In each pole of a three-pole fuse switch, 400 A has to pass continuously from a contact down to a bare cable, in air at up to 40 °C; this conductor does it, 60,000 times a year. Measured down from the contact's M8 bolt, ribs 24.2 mm apart flank it from 11 mm above to 8 mm below the bolt, 4.2 mm screws hold it on bosses 17.1 mm down (7 mm to the left) and 69.4 mm down, and a clamp frame with a window 24.8 mm wide, slid on from below, surrounds it from 37.6 to 64.6 mm down. Conductor, pad and clamp screw stack up to 58.2 mm in front of the cable's seat, but a cover closes the space 50.4 mm in front of the contact's seat; the cable leaves straight down over the lower screw.

The section comes first. Silvered ETP copper of 24 x 4.76 mm is 114 mm², or 3.5 A/mm² at 400 A, and it fits both the ribs and the frame's window.

The upper screw stands in the current's path. Around it the tongue widens to 30 mm, which leaves 25.5 x 4.76 = 121 mm² beside the 4.5 mm hole; at 24 mm wide it would be 93 mm² and 4.3 A/mm². It is back to 24 mm just before the frame.

A straight bar would push the clamp screw 58.2 - 50.4 = 7.8 mm into the cover, so the tongue is cranked back by 8 mm. The crank is at 45 degrees, with inside radii of 5 mm, about one thickness, which the copper bends to without cracking.

The lower hole lies beyond the clamp, where no current flows, and is countersunk so that the cable lies flat over the screw. A progressive die suits 60,000 a year.

The part in OpenSCAD (millimetres):

```openscad
// Terminal tongue. From the lower jaw to the cable; cranked back to make room for the terminal screw
// Drawn lying on its back: y is up, z forward; the M8 bolt of the jaw (the contact) is at x = 0, y = -53.9

$fn = 96;
eps = 0.01;

MID = 137;
CLIP_SPAN = 82.8;
CU_T = 4.76;
CU_R = 5;
TONGUE_W = 24;
TONGUE_WIDE = 30;
TONGUE_TOP = -37;
TONGUE_SCREW = [-7, -71];
TAIL_SCREW = -123.3;
TONGUE_DROP = 8;
TONGUE_CRANK = 45;
TONGUE_PLAN = [
    [TONGUE_W / 2, TONGUE_TOP],
    [TONGUE_W / 2, -63],
    [TONGUE_WIDE / 2, -66],
    [TONGUE_WIDE / 2, -90.3],
    [TONGUE_W / 2, -91.3],
    [TONGUE_W / 2, -MID]
];
TONGUE_RAMP = (TONGUE_DROP - (2 * CU_R + CU_T) * (1 - cos(TONGUE_CRANK))) / sin(TONGUE_CRANK);
TONGUE_RUN = [39, TONGUE_RAMP, 38.5];  // straights before, between and after the bends
JAW_L = 25;
JAW_Y = (CLIP_SPAN + JAW_L) / 2;

function arc(centre, r, from, to, steps = 24) =
    [for (i = [0 : steps])
        let (a = from + (to - from) * i / steps)
        centre + r * [cos(a), sin(a)]];

// A plan that is symmetric about x = 0, from its right half.
module twin(corners) {
    n = len(corners);
    polygon(concat(corners, [for (i = [n - 1 : -1 : 0]) [-corners[i][0], corners[i][1]]]));
}

// The edge view of the bent strip, from the origin along x.
module strip(run, t, r, crank, drop) {
    first = [run[0], -r];
    second = [
        run[0] + (2 * r + t) * sin(crank) + run[1] * cos(crank),
        r + t - drop
    ];
    end = second[0] + run[2];
    polygon(concat(
        [[0, 0]],
        arc(first, r, 90, 90 - crank),
        arc(second, r + t, 270 - crank, 270),
        [[end, -drop], [end, t - drop]],
        arc(second, r, 270, 270 - crank),
        arc(first, r + t, 90 - crank, 90),
        [[0, t]]
    ));
}

// Round hole along z, open at both ends.
module hole(place, d, zs) {
    translate([place[0], place[1], zs[0] - eps])
        cylinder(d = d, h = zs[1] - zs[0] + 2 * eps);
}

module countersink_hole(r, sink_r, depth) {
    translate([0, 0, -depth - eps])
        cylinder(r = r, h = depth + 2 * eps);
    // 90 degree countersink
    translate([0, 0, r - sink_r])
        cylinder(r1 = r, r2 = sink_r + eps, h = sink_r - r + eps);
}

module tongue() {
    difference() {
        intersection() {
            translate([0, TONGUE_TOP, 0])
                rotate([90, 0, -90])
                    linear_extrude(height = TONGUE_WIDE + 2 * eps, center = true)
                        strip(TONGUE_RUN, CU_T, CU_R, TONGUE_CRANK, TONGUE_DROP);
            translate([0, 0, -TONGUE_DROP - eps])
                linear_extrude(height = TONGUE_DROP + CU_T + 2 * eps)
                    twin(TONGUE_PLAN);
        }
        hole([0, -JAW_Y], 8.5, [0, CU_T]);
        hole(TONGUE_SCREW, 4.5, [0, CU_T]);
        translate([0, TAIL_SCREW, CU_T - TONGUE_DROP])
            countersink_hole(2.25, 4.4, CU_T);
    }
}

tongue();
```
